- Holds the water separated in a compressed-air filter, and must show its level.
- Heights are from the inside floor of the steel guard it stands in. The guard is 42 mm inside, with an 8 mm corner radius and an 18.8 mm hole in its floor.
- The guard carries the end load. Its four windows, 10.5 mm wide, have their upper edge at 68.5 mm. Its rim has four notches, 2.9 mm wide, from 76.1 mm up, 45 degrees from the windows.
- Body: 42 mm bore from 81.2 mm to a shoulder at 88.5 mm; seal with a 38 × 2 O-ring.
- The part must turn with the guard and come out with it.
- Inside: a 33.2 mm ring at 80 to 83 mm.
- Drain: 10 mm shank with a 10 × 1.5 O-ring, under a 14 mm hexagon that must not turn. A clip sits 6.75 mm below the hexagon.
- 1.0 MPa, proof 1.5 MPa, −5 to 60 °C. 100,000 a year.

A visible level under pressure asks for a clear, tough plastic: polycarbonate, moulded and polished.

The wall is 2.7 mm. With an inner radius of 16.8 mm, hoop stress is 6.2 MPa at 1.0 MPa and 9.3 MPa at proof. The floor is 3.8 mm, with a 5.5 mm radius inside and 4 mm outside, since sharp corners start cracks in this material. The outer corner rests in the guard's rounded one, 0.2 mm clear of its floor.

At the top an O-ring groove with a 38.8 mm root leaves 1.6 mm in the body's bore, a 20% squeeze. The rim stops 0.7 mm short of the shoulder.

Four keys, 2.5 mm wide, lie in the guard's notches and turn the bowl with it. Two pairs of small barbs catch 0.5 mm under the upper edges of two windows, so the guard pulls the bowl out against the seal's friction.

A boss 18.2 mm in diameter passes the guard's floor. It gives length for the drain's shank, a 12.4 mm seal pocket and a hexagonal socket 2.4 mm deep.

CAD program (CadQuery, mm):

```python
"""Bowl. Drawn with its barbs along x and its flat underside at z = 0, 0.2 mm above the guard's inside floor.

Names that end in _Z are heights from the axis of the body's ports, which lies 101.5 mm above that floor.
"""

import cadquery as cq
from math import cos, radians, tan

BOTTOM_Z = -27
BORE_R = 21
SHOULDER_Z = -13
GUARD_Z = -103
GUARD_R = 22.5
GUARD_T = 1.5
WINDOW, WINDOW_Z = (10.5, 52, 2.5), -59  # width, length, corner
BOWL_R, BOWL_WALL, BOWL_FLOOR, BOWL_KNUCKLE, BOWL_BOSS = 19.5, 2.7, 3.8, (4, 5.5), (18.2, 3.6)  # knuckle: outside, inside
BOWL_SEAL, BOWL_LIP = (38.8, 2.7), (41.4, 1.2)  # the O-ring's groove
KEY_W, KEY_Z, KEY_H = 2.5, -25, 2.5  # in notches of the guard's rim
BOWL_BARB, BOWL_BARB_Y, BOWL_TURN = (0.5, 1.6), 1.8, 45  # catch, width; in two of the windows
DRAIN_D = 10
DRAIN_AF = 14
DRAIN_SINK, DRAIN_SOCKET, DRAIN_GLAND = 0.8, 2.4, (12.4, 2.1)  # in the bowl's floor
DRAFT = tan(radians(1))
BOWL_Z = GUARD_Z + GUARD_T + 0.2  # its corner bears in the guard's knuckle, not on the flat floor
BOWL_H = SHOULDER_Z - 0.7 - BOWL_Z
BOWL_GROOVE_H = BOWL_H - BOWL_LIP[1] - BOWL_SEAL[1]
BOWL_BARB_H = WINDOW_Z + WINDOW[1] / 2 - 0.2 - BOWL_Z


def sketch(points):
    """A closed outline; a third number rounds that corner."""
    outline = cq.Sketch().face(cq.Wire.makePolygon([cq.Vector(p[0], p[1], 0) for p in points], close=True))
    for x, y, radius in [p for p in points if len(p) == 3]:
        outline.reset().vertices(cq.NearestToPointSelector((x, y, 0))).fillet(radius)
    return outline.reset()


top, groove, seal_r, lip_r = BOWL_H, BOWL_GROOVE_H, BOWL_SEAL[0] / 2, BOWL_LIP[0] / 2
neck, spigot_r, hole_r, gland_r = BOTTOM_Z - BOWL_Z, BORE_R - 0.1, DRAIN_D / 2 + 0.08, DRAIN_GLAND[0] / 2
foot_r, boss_r, boss_h, barb_r = BOWL_R - DRAFT * neck, BOWL_BOSS[0] / 2, BOWL_BOSS[1], GUARD_R - GUARD_T + BOWL_BARB[0]
seat, mouth_r = BOWL_FLOOR - DRAIN_SINK, foot_r - BOWL_WALL + DRAFT * top

# snaps under a window's upper edge
barb = (
    cq.Workplane("XZ")
    .placeSketch(sketch([(BOWL_R - 1, 0), (barb_r, 0), (barb_r - 0.05, -1.5), (BOWL_R - 1, -9)]))
    .extrude(BOWL_BARB[1] / 2, both=True)
)

profile = sketch([
    (hole_r, -boss_h), (boss_r - 0.1, -boss_h, 0.8), (boss_r, 0, 0.5), (foot_r, 0, BOWL_KNUCKLE[0]), (BOWL_R, neck), (spigot_r, groove - 3.5),
    (spigot_r, groove), (seal_r, groove), (seal_r, top - BOWL_LIP[1]), (lip_r, top - BOWL_LIP[1]), (lip_r, top, 0.6),
    (mouth_r + 0.6, top), (mouth_r, top - 1.2), (foot_r - BOWL_WALL, BOWL_FLOOR, BOWL_KNUCKLE[1]),
    (boss_r + 0.6, BOWL_FLOOR), (boss_r + 0.3, seat + DRAIN_SOCKET), (gland_r + 0.3, seat + DRAIN_SOCKET), (gland_r + 0.3, seat),
    (gland_r, seat - 0.5), (gland_r, seat - DRAIN_GLAND[1], 0.3), (hole_r + 0.05, seat - DRAIN_GLAND[1]),
])
bowl = cq.Workplane("XZ").placeSketch(profile).revolve(360, (0, 0, 0), (0, 1, 0))

# keeps the drain from turning
socket = (
    cq.Workplane("XY", origin=(0, 0, seat))
    .polygon(6, (DRAIN_AF + 0.3) / cos(radians(30)))
    .extrude(DRAIN_SOCKET)
    .edges("|Z")
    .fillet(0.6)
    .rotate((0, 0, 0), (0, 0, 1), -BOWL_TURN)
)
bowl = bowl.cut(socket)

# keys
key_l, flare = GUARD_R - 0.1 - BOWL_R, DRAFT * KEY_H
key = (
    cq.Workplane("XY", origin=(BOWL_R + key_l / 2, 0, KEY_Z - BOWL_Z))
    .rect(key_l, KEY_W)
    .workplane(offset=KEY_H)
    .rect(key_l + 2 * flare, KEY_W + 2 * flare)
    .loft(ruled=True)
)
for i in range(4):
    bowl = bowl.union(key.rotate((0, 0, 0), (0, 0, 1), 90 * i - BOWL_TURN))

for turn in (0, 180):
    for y in (BOWL_BARB_Y, -BOWL_BARB_Y):
        bowl = bowl.union(barb.translate((0, y, BOWL_BARB_H)).rotate((0, 0, 0), (0, 0, 1), turn))

result = bowl
```
